Workers climb onto a vehicle's front deck over this removable tread, which also hides the castor behind it. From the corner where the step's upright face meets the vehicle's side, at deck level, neighbouring plates begin 634 mm inward and 622 mm forward, the side is open down to a frame beam 226 mm below, and the deck frame offers M5 threads 28 and 605 mm inward, 140 and 584 mm forward; under the tread it has an opening of 330 × 480 mm. A welded lifting boss of 80 mm diameter rises through it 58 mm inward and 65 mm forward, and a guide beam's foot is screwed through it with M6 at 500 and 560 mm inward, 432 and 568 mm forward. It must bear 1.5 kN under a shoe, also an oily one; 30 a year.

One sheet covers top, side and step face, so there is no joint where a shoe lands. I choose 4 mm aluminium 5052-H32: it folds at a 4 mm inside radius, resists corrosion unpainted and is light to lift off.

The side apron hangs 291 mm, which overlaps the frame beam by 65 mm. The lip over the step's face is 118 mm deep. Both stand 2.5 mm off the welded frame behind them, to allow for its errors.

Raised bars, 40 × 12 mm and 1.5 mm high, alternate in direction to grip an oily sole. A turret press makes them along with the holes, before folding. The M5 screws are countersunk against tripping, and a 90 mm hole leaves room for the boss's weld bead.

Over the frame's opening the sheet may sag up to about 6 mm under 1.5 kN, an estimate with free edges. That is to be tested, and a rib added if it feels soft.

The part in CadQuery (millimetres):

```python
"""Front right step cover.

x runs outward and y forward from the vehicle's middle, z up from deck level, on which the sheet lies.
The corner that the brief measures from is at (1000, 1930, 0).
"""

import math
import cadquery as cq

SIDES = (-1, 1)
PASS = {5: 5.5, 6: 6.6}  # clearance holes
EDGE_BREAK = 0.5  # chamfer of the cut edges that a hand meets


def grid(dx, dy, x=0, y=0):
    """Four points, dx and dy to each side of x, y."""
    return [(x + i * dx, y + j * dy) for i in SIDES for j in SIDES]


HALF_W = 1000
DECK_TOP = 396
RISER_Y = 1930
STEP_L = 620
HOUSING_Y = RISER_Y + STEP_L
STEP_IN = 368
EYE_X = 942
EYE_Y = 1995
EYE_BOSS_D = 80
TREAD_T, TREAD_PITCH, BAR_L, BAR_W, BAR_H = 4, 80, 40, 12, 1.5
APRON_BOTTOM, RISER_LIP = 105, 278
LIP_ROOM = 2.5  # between a folded edge and the weldment that it hangs over
STEP_SCREWS = grid(288.5, 222, 683.5, 2292)
GUIDE_Y = 2430
GUIDE_FOOT_X = 470
GUIDE_SCREWS = grid(30, 68, GUIDE_FOOT_X, GUIDE_Y)
EDGE_ROOM, BEND_ROOM = 33, 48  # from a bar's middle to an edge, and to the outside of a bend


def flange(plane, t, drop, length):
    """A flange folded down from the edge of a sheet that lies on z = 0; the plane's x points out of the sheet, and the flange is drop deep."""
    s = math.sqrt(0.5)
    return (
        cq.Workplane(plane)
        .moveTo(-t, 0)
        .lineTo(0, 0)
        .threePointArc((t * s, t * s - t), (t, -t))
        .lineTo(t, -drop)
        .lineTo(2 * t, -drop)
        .lineTo(2 * t, -t)
        .threePointArc((2 * t * s, 2 * t * s - t), (0, t))
        .lineTo(-t, t)
        .close()
        .extrude(length)
    )


def tread_field(plane, x0, x1, y0, y1, keep_off=()):
    """The places of the tread bars whose middles lie in that field, off the circles (x, y, radius)."""
    half = TREAD_PITCH / 2
    nx, ny = int((x1 - x0) // half), int((y1 - y0) // half)
    spots = [
        ((x0 + x1) / 2 + (i - nx / 2) * half, (y0 + y1) / 2 + (j - ny / 2) * half, 45 + 90 * (i % 2))
        for i in range(nx + 1)
        for j in range(ny + 1)
        if (i + j) % 2 == 0
    ]
    return [
        cq.Location(plane) * cq.Location((x, y, 0), (0, 0, 1), a)
        for x, y, a in spots
        if all(math.hypot(x - u, y - v) > r + BAR_L / 2 + 12 for u, v, r in keep_off)
    ]


# The top of the step, with an apron over the skirt and a lip over the riser
t = TREAD_T
outer, lip, back = HALF_W + LIP_ROOM - t, RISER_Y + t - LIP_ROOM, HOUSING_Y
width, length = outer - STEP_IN, back - lip

apron_fold = cq.Plane(origin=(outer, back, 0), xDir=(1, 0, 0), normal=(0, -1, 0))
riser_fold = cq.Plane(origin=(outer, lip, 0), xDir=(0, -1, 0), normal=(-1, 0, 0))
cover = (
    cq.Workplane(origin=(STEP_IN, lip, 0))
    .box(width, length, t, centered=False)
    .union(flange(apron_fold, t, DECK_TOP - APRON_BOTTOM, length))
    .union(flange(riser_fold, t, DECK_TOP - RISER_LIP, width))
)

top = cq.Workplane(origin=(0, 0, t))
cover = cover.copyWorkplane(top).pushPoints(STEP_SCREWS).cskHole(PASS[5], 2 * 1.12 * 5, 90)  # for ISO 10642 heads
cover = cover.copyWorkplane(top).pushPoints(GUIDE_SCREWS).hole(PASS[6])
cover = cover.copyWorkplane(top).pushPoints([(EYE_X, EYE_Y)]).hole(EYE_BOSS_D + 10)  # room for the bead

# Break the edges of the eye's hole, then those of the narrow cut faces around the sheet
cover = cover.edges(cq.selectors.RadiusNthSelector(-1)).chamfer(EDGE_BREAK)
cover = (
    cover.faces("%PLANE")
    .filter(lambda f: f.Area() < 5000)
    .edges()
    .filter(lambda e: abs(e.Length() - TREAD_T) > 0.01)
    .chamfer(EDGE_BREAK)
)

# Places of the tread bars, on the underside of the sheet
feet = [(GUIDE_FOOT_X, GUIDE_Y + v, 65) for v in (-45, 0, 45)]
keep_off = [(x, y, 6) for x, y in STEP_SCREWS] + feet + [(EYE_X, EYE_Y, 40)]
places = tread_field(
    cq.Plane.XY(),
    STEP_IN + EDGE_ROOM,
    outer + 2 * t - BEND_ROOM,
    lip + BEND_ROOM - 2 * t,
    back - EDGE_ROOM,
    keep_off,
)
apron = cq.Plane(origin=(outer + t, (lip + back) / 2, 0), xDir=(0, 1, 0), normal=(1, 0, 0))
half = length / 2 - EDGE_ROOM
places += tread_field(apron, -half, half, APRON_BOTTOM - DECK_TOP + EDGE_ROOM, t - BEND_ROOM)
riser = cq.Plane(origin=((STEP_IN + outer) / 2, lip - t, 0), xDir=(1, 0, 0), normal=(0, -1, 0))
half = width / 2 - EDGE_ROOM
places += tread_field(riser, -half, half, RISER_LIP - DECK_TOP + EDGE_ROOM, t - BEND_ROOM)

# A bar pressed up at each place
bar = (
    cq.Workplane()
    .rect(BAR_L + 2 * BAR_H, BAR_W + 2 * BAR_H)
    .workplane(offset=BAR_H)
    .rect(BAR_L, BAR_W)
    .loft(ruled=True)
    .val()
)
raised = cq.Compound.makeCompound([bar.moved(at * cq.Location((0, 0, t))) for at in places])
pressed = cq.Compound.makeCompound([bar.moved(at) for at in places])

result = cover.union(raised, clean=False).cut(pressed, clean=False)
```
